- Back half of a small robot's head shell.
- Datum: the head's nodding axis; y rearward, z up.
- Front half: an egg-shaped shell 87 across and 104 high, centred on y 10, z 19, with a 2 mm wall. It ends at a flat seam at y 16 and is open below z −16.5. It has pilot holes for 2.2 tapping screws at x ±31, z 47, entered from behind.
- Inside, the neck stays still while the head tilts 30° up and 80° down. It fills x ±19, y 16 to 32, up to z 17.
- Trunk's top: z −32.
- A 3.5 mm camera lead comes down inside the back, and leaves near y 46, z 0, in a loose loop.
- Hits the floor in backward falls; white, and seen from all sides.
- 20 a year.

The seam and the front half give the outside: the same egg, carried on with the same 2 mm wall, so the two halves meet without a step. A thin double-curved shell at 20 a year suits powder printing in PA12. It needs no supports that would mark the skin, and the nylon gives a little when the head hits the floor.

The nape is cut away. From the rim at y 20 the edge climbs to about z 4 at y 38, then runs out at the back. That leaves room for the neck and the trunk's top when the head looks up, and lets the camera lead out in a free loop.

Two bosses, 8 in diameter, carry the screws. The heads sit only 2 mm behind the seam, at the bottom of 4.8 bores, so short screws do and the heads are sunk well below the skin. The half comes off rearward with two screws.

The part in FreeCAD (millimetres):

```python
"""Head rear."""

import FreeCAD as App
import Part
from FreeCAD import Vector
import math

TAPPING_CLEAR = 2.4
HEAD_CENTRE, HEAD_HALF, HEAD_TALL, HEAD_WALL, HEAD_RIM, HEAD_SEAM = (10, 19), 43.5, 52, 2, -16.5, 16
NAPE = [(20, HEAD_RIM - 1), (38, 4), (66, 8), (66, HEAD_RIM - 1)]
NAPE_RADIUS = 12
HEAD_SCREW, HEAD_BOSS = (31, 47), 8


def egg(inset):
    """The head's ellipsoid, less the inset all round."""
    centre = Vector(0, *HEAD_CENTRE)
    top = centre + Vector(0, 0, HEAD_TALL - inset)
    bottom = centre - Vector(0, 0, HEAD_TALL - inset)
    side = centre - Vector(0, HEAD_HALF - inset, 0)
    arc = Part.ArcOfEllipse(Part.Ellipse(top, side, centre), 0, math.pi).toShape()
    face = Part.Face(Part.Wire([arc, Part.LineSegment(bottom, top).toShape()]))
    return face.revolve(centre, Vector(0, 0, 1), 360)


HEAD_SCREWS = [(s * HEAD_SCREW[0], HEAD_SCREW[1]) for s in (-1, 1)]
HEAD_SCREW_SEAT = HEAD_SEAM + 2


def head_half(bosses):
    """The shell behind the seam, open below."""
    shell = egg(0).cut(egg(HEAD_WALL).cut(bosses))
    behind = Part.makeBox(2 * HEAD_HALF, 2 * HEAD_HALF, 2 * HEAD_TALL, Vector(-HEAD_HALF, HEAD_SEAM, HEAD_RIM))
    return shell.common(behind)


def post(x, z, y, d, long):
    return Part.makeCylinder(d / 2, long, Vector(x, y, z), Vector(0, 1, 0))


def nape():
    """The cutter for the neck, sketched in y and z."""
    points = [Vector(-HEAD_HALF, y, z) for y, z in NAPE]
    block = Part.Face(Part.makePolygon(points + points[:1])).extrude(Vector(2 * HEAD_HALF, 0, 0))
    corner = Vector(0, *NAPE[1])
    return block.makeFillet(NAPE_RADIUS, [e for e in block.Edges if (e.CenterOfMass - corner).Length < 1e-4])


part = head_half([post(x, z, HEAD_SEAM - 1, HEAD_BOSS, HEAD_HALF) for x, z in HEAD_SCREWS])
part = part.cut(nape())
part = part.cut([post(x, z, HEAD_SEAM, TAPPING_CLEAR, 3) for x, z in HEAD_SCREWS])
part = part.cut([post(x, z, HEAD_SCREW_SEAT, 4.8, HEAD_HALF) for x, z in HEAD_SCREWS])

result = part.removeSplitter()
Part.show(result)
```
